On each front roof strut of an open cart hangs a mirror that the driver turns by hand about an axis parallel to the strut. The piece between them is wanted 30,000 times a year, for outdoor use.

The strut is 25 mm square steel tube with a 2 mm wall, and only its rear face is free. The mirror hangs from an M6 bolt along its axis, and a stack of disc springs, 12.5 across, presses its flat top against this piece with 220 N so that it stays where it is put. The mirror's short end sweeps a circle of 30 mm radius about the bolt and must pass the strut and whatever is fixed there. Someone who brushes past pushes with 50 N, 82 mm below the support.

An angle of 3 mm mild steel does it: one leg lies on the strut, the other stands out and carries the pivot. It is 24 wide, just inside the tube's 25, so no edge sticks out.

The pivot hole is 52 from the strut. The leg on the strut and the screw heads take about 7 of that, so the mirror's short end still passes with some 15 mm to spare. The arm ends 14 beyond the hole, enough for the disc springs to sit on.

A push of 50 N at 82 mm makes 4.1 N m. Across the 6.6 pivot hole, the weakest place, that is about 160 MPa against a yield of 235.

Two tapping screws go straight into the tube's wall, 30 apart and below the arm, where a driver can reach them. The piece is blanked, pierced and bent in dies, tumbled and powder coated.

The part in FreeCAD (millimetres):

```python
"""Mirror bracket. x points back from the strut's rear face, y up the strut."""

import math
import FreeCAD as App
import Part
from FreeCAD import Vector

X, Y, Z = Vector(1, 0, 0), Vector(0, 1, 0), Vector(0, 0, 1)
PASS = 5.5


def strip(end, foot, t, r, z):
    """The section of a bent sheet: outer faces on x = 0 and y = t, and r is the inside radius."""
    cx, cy = t + r, -r  # common centre of both bends

    def bend(radius):
        d = radius * math.sqrt(0.5)
        return Part.Arc(Vector(cx, cy + radius, z), Vector(cx - d, cy + d, z), Vector(cx - radius, cy, z)).toShape()

    def line(a, b):
        return Part.LineSegment(Vector(*a, z), Vector(*b, z)).toShape()

    return Part.Face(Part.Wire([
        line((end, t), (cx, t)),
        bend(r + t),
        line((0, cy), (0, foot)),
        line((0, foot), (t, foot)),
        line((t, foot), (t, cy)),
        bend(r),
        line((cx, 0), (end, 0)),
        line((end, 0), (end, t)),
    ]))


def holes(d, points, along, depth):
    """The cylinders that cut a hole from each point."""
    return [Part.makeCylinder(d / 2, depth, Vector(*p), along) for p in points]


MIRROR_SCREWS = (-22, -52)
MIRROR_OUT = 52
MIRROR_BRACKET_T = 3

bracket = strip(MIRROR_OUT + 14, -64, MIRROR_BRACKET_T, 3, -12).extrude(Z * 24)
bracket = bracket.cut(holes(PASS, [(0, v, 0) for v in MIRROR_SCREWS], X, MIRROR_BRACKET_T))
bracket = bracket.cut(holes(6.6, [(MIRROR_OUT, 0, 0)], Y, MIRROR_BRACKET_T))

result = bracket
Part.show(result)
```
